Two identical walls, 28 mm apart, form a racing drone's camera cage; design the wall. y runs toward the tail, z up from the ground.

- Floor plate: z 7.5 to 9.5, open from y −70.5 to −49.5 for feet reaching the ground. Mortise 5.1 × 2.2 mm at y −42.5.
- Middle plate: z 24.5 to 26.5, open from y −67.5 to −35, with prong heads ahead. The cage enters from below, tips 20° into place, and both plates must hold it.
- Crossbars, M3: (−63.5, 41.5) and (−67.5, 3).
- Camera: 3 mm pivot hole at (−56.5, 17), M2 lock screw 9.5 mm from it, 30 to 60° above straight back, tilt up 25 to 55°.
- Shelf: 2 mm thick, sloping down rearward at 30°, underside through the upper bar's axis. Its 11 mm tabs are centred 17 mm from that axis. An 18 mm strap passes below.

Landings put 50 N on each foot. Keep it light; 4,000 a year.

The wall is held by its shape, so landings do not hang on small screws. In front, a 2.2 mm jaw hooks over the prong head. At the rear a 3.5 mm lip lies under the middle plate, and a 5 mm tenon stands in the floor. From sole to lip it measures 15.1 mm against the 15 mm between the plates, so closing them clamps it.

Routed phenolic laminate, 2 mm thick, fits the mortise and keeps the nose light. The jaw flares by 20° and the heel is an arc about the chin, which gives the cage room to tip in.

The lock slot is an 80° arc: the tilt uses 30°, and the rest suits cases with the screw at another height. The shelf's slot is 11.1 × 2.2 mm, with drilled corner reliefs for the square tab. Below it lies a 20 mm strap slot. Each foot is rounded at 3 mm round its crossbar.

CAD program (CadQuery, mm):

```python
"""Camera plate. Drawn flat: its x is the frame's y, its y the frame's z. Keyed into the middle and the bottom plate, it is the web of the nose:
a landing lifts the rear lip, and pushes back on the middle plate's edge and forward on the tenon."""

from math import acos, asin, atan2, cos, degrees, dist, hypot, radians, sin, tan
import cadquery as cq

PLATE_T = 2
PLAY = 0.05  # between two routed edges
SHEET_PLAY = 0.15  # beside a sheet's face
PINCH = 0.1  # what the screws clamp is this much longer than the standoffs or crossbars beside it
KEY_W = PLATE_T + SHEET_PLAY + PLAY  # a slot or jaw that takes a plate
INSIDE_R = 1  # routed inside corner, where no other radius is given
RELIEF_D, RELIEF_IN, RELIEF_LEAN = 1.2, 0.55, 30  # drilled in inside corners that take a square edge: how far from the corner, degrees off one side
LEAD_IN = 0.3
M3_CLEAR = 3.2
M2_CLEAR = 2.2
SLOT_W = 2  # for straps and ties
BAY_H = 15
BOTTOM_Z = 7.5
FLOOR_Z = BOTTOM_Z + PLATE_T
MIDDLE_Z = FLOOR_Z + BAY_H
PRONG_STOP = -67.5  # the rear face of each prong's head, which lies in a jaw of the cage
CAGE_FRONT, CAGE_REAR = -70.5, -35
SOLE_Z, LIP_Z = FLOOR_Z - PINCH / 2, MIDDLE_Z + PINCH / 2  # the standoffs' screws clamp the cage between these
LIP_L, LIP_TIP_H, LIP_ROOT_H = 3.5, 1.5, 4  # the rear lip lies under the middle plate
TENON_Y, TENON_L, TENON_H = -42.5, 5, 1.9  # each sole's tenon stands in the bottom plate
EAR_R = 0.8  # routed reliefs beside tenon and mortise, which leave their ends whole
CHIN_R = 0.5
SWING_AT, SWING = (CAGE_FRONT + CHIN_R, LIP_Z - CHIN_R), 20  # the cage is hooked on the prongs and swung up about its chins
JAW_FLARE, JAW_R = SWING, 0.8  # room for that swing
JAW_SLOT_Y, JAW_SLOT_L = -64, 4  # a web of 1.5 parts this slot from the jaw and stops the cage on the prong
PEAK, PEAK_R = (-63.5, 41.5), 3.5
FOOT_R = 3
FOOT = (CAGE_FRONT + FOOT_R, FOOT_R)
FOOT_REAR = -53
SLOPE, BROW = 30, 65  # degrees of the top edge and of the front edge
HOOK_R, ANKLE_R = 1.5, 2
WINDOW = [(-71, 29), (-56.5, 29), (-67, 36.5)]
PIVOT, PIVOT_D = (-56.5, 17), 3
LOCK_R, LOCK_W, LOCK_FROM, LOCK_SWEEP = 9.5, M2_CLEAR, -30, 80  # the locking screw sits high in the case, and runs down as the lens rises
TAB_AT = 17
TAB_L = 11
CAGE_STRAP_AT, CAGE_STRAP_L = (14.5, -2.5), 20


def polar(start, length, angle):
    return (start[0] + length * cos(radians(angle)), start[1] + length * sin(radians(angle)))


def upright_edges(body, corners):
    """Selects the body's upright edge nearest to each point."""
    edges = body.edges("|Z")
    return body.newObject([edges.edges(cq.selectors.NearestToPointSelector((*at, PLATE_T / 2))).val() for at in corners])


def round_off(body, corners, radius):
    """Fillets the body's upright edge nearest to each point."""
    return upright_edges(body, corners).fillet(radius)


def relief(corner, *sides):
    """The relief of a square inside corner: sides are the directions of its two edges, the one that can spare more length first."""
    return polar(corner, RELIEF_IN, sides[0] + RELIEF_LEAN * sin(radians(sides[1] - sides[0])))


def from_peak(down, out):
    return polar(polar(PEAK, down, -SLOPE), out, 90 - SLOPE)


def tangent(centre, radius, toward, hand=1):
    """Where a line to the given point leaves a circle: counter-clockwise, or clockwise with hand = -1."""
    run = (toward[0] - centre[0], toward[1] - centre[1])
    return polar(centre, radius, degrees(atan2(run[1], run[0]) - hand * acos(radius / hypot(*run))))


TAB_SLOT_L = TAB_L + 2 * PLAY
CAGE_RELIEFS = [relief((PRONG_STOP, LIP_Z), 180, 90), relief((CAGE_REAR, LIP_Z), 0, 90),
                *[relief(from_peak(TAB_AT + end * TAB_SLOT_L / 2, (PLATE_T + side * KEY_W) / 2), 90 * (end + 1) - SLOPE, -90 * side - SLOPE)
                  for end in (-1, 1) for side in (-1, 1)]]

hook_z = LIP_Z + KEY_W
crest, brow = polar(PEAK, PEAK_R, 90 - SLOPE), polar(PEAK, PEAK_R, 90 + BROW)
hook = polar(brow, (hook_z - brow[1]) / sin(radians(BROW)), BROW)
gullet = (PRONG_STOP, hook_z + (PRONG_STOP - CAGE_FRONT) * tan(radians(JAW_FLARE)))
chin, ball, ankle, sole_end = (CAGE_FRONT, LIP_Z), (CAGE_FRONT, FOOT[1]), (FOOT_REAR, SOLE_Z), (CAGE_REAR, SOLE_Z)
instep = tangent(FOOT, FOOT_R, ankle)
tenon = [(TENON_Y + end * TENON_L / 2, SOLE_Z - depth) for end, depth in ((-1, 0), (-1, TENON_H), (1, TENON_H), (1, 0))]
lip = [(CAGE_REAR, LIP_Z - LIP_ROOT_H), (CAGE_REAR + LIP_L, LIP_Z - LIP_TIP_H), (CAGE_REAR + LIP_L, LIP_Z), (CAGE_REAR, LIP_Z)]
# The heel follows the swing, up to the sloping top edge
swing_r = dist(SWING_AT, lip[-1])
below = (crest[0] - SWING_AT[0]) * sin(radians(SLOPE)) + (crest[1] - SWING_AT[1]) * cos(radians(SLOPE))
heel = polar(SWING_AT, swing_r, degrees(asin(below / swing_r)) - SLOPE)

plate = (
    cq.Workplane("XY")
    .polyline([brow, hook, (CAGE_FRONT, hook_z), gullet, (PRONG_STOP, LIP_Z), chin, ball])
    .radiusArc(instep, -FOOT_R)
    .polyline([ankle, (tenon[0][0] - 2 * EAR_R, SOLE_Z)], includeCurrent=True)
    .threePointArc((tenon[0][0] - EAR_R, SOLE_Z + EAR_R), tenon[0])
    .polyline(tenon[1:], includeCurrent=True)
    .threePointArc((tenon[-1][0] + EAR_R, SOLE_Z + EAR_R), (tenon[-1][0] + 2 * EAR_R, SOLE_Z))
    .polyline([sole_end, *lip], includeCurrent=True)
    .radiusArc(heel, -swing_r)
    .lineTo(*crest)
    .radiusArc(brow, -PEAK_R)
    .close()
    .extrude(PLATE_T)
)
plate = round_off(plate, [hook], HOOK_R)
plate = round_off(plate, [gullet], JAW_R)
plate = round_off(plate, [chin], CHIN_R)
plate = round_off(plate, [ankle, lip[0]], ANKLE_R)
plate = round_off(plate, [heel, sole_end], INSIDE_R)
plate = upright_edges(plate, tenon[1:3]).chamfer(LEAD_IN)

window = cq.Workplane("XY").polyline(WINDOW).close().extrude(PLATE_T).edges("|Z").fillet(INSIDE_R)
jaw_slot = cq.Workplane("XY").moveTo(JAW_SLOT_Y, LIP_Z + PLATE_T / 2).slot2D(JAW_SLOT_L, SLOT_W).extrude(PLATE_T)
plate = plate.cut(window).cut(jaw_slot)

# Slots for the shelf's tab and for a strap under it
slope = cq.Plane(origin=(*PEAK, 0), xDir=(*polar((0, 0), 1, -SLOPE), 0), normal=(0, 0, 1))
tab_slot = cq.Workplane(slope).moveTo(TAB_AT, PLATE_T / 2).rect(TAB_SLOT_L, KEY_W).extrude(PLATE_T)
strap_slot = cq.Workplane(slope).moveTo(*CAGE_STRAP_AT).slot2D(CAGE_STRAP_L, SLOT_W).extrude(PLATE_T)
plate = plate.cut(tab_slot).cut(strap_slot)

# The camera's M2 locking screw runs in this arc
lock_to, lock_mid = LOCK_FROM + LOCK_SWEEP, LOCK_FROM + LOCK_SWEEP / 2
inner_r, outer_r = LOCK_R - LOCK_W / 2, LOCK_R + LOCK_W / 2
lock = (
    cq.Workplane("XY")
    .moveTo(*polar(PIVOT, outer_r, LOCK_FROM))
    .threePointArc(polar(PIVOT, outer_r, lock_mid), polar(PIVOT, outer_r, lock_to))
    .threePointArc(polar(polar(PIVOT, LOCK_R, lock_to), LOCK_W / 2, lock_to + 90), polar(PIVOT, inner_r, lock_to))
    .threePointArc(polar(PIVOT, inner_r, lock_mid), polar(PIVOT, inner_r, LOCK_FROM))
    .threePointArc(polar(polar(PIVOT, LOCK_R, LOCK_FROM), LOCK_W / 2, LOCK_FROM - 90), polar(PIVOT, outer_r, LOCK_FROM))
    .close()
    .extrude(PLATE_T)
)
plate = plate.cut(lock)

plate = (
    plate.faces(">Z").workplane(origin=(0, 0, PLATE_T))
    .pushPoints([PEAK, FOOT]).hole(M3_CLEAR)
    .pushPoints([PIVOT]).hole(PIVOT_D)
    .pushPoints(CAGE_RELIEFS).hole(RELIEF_D)
)

result = plate
```
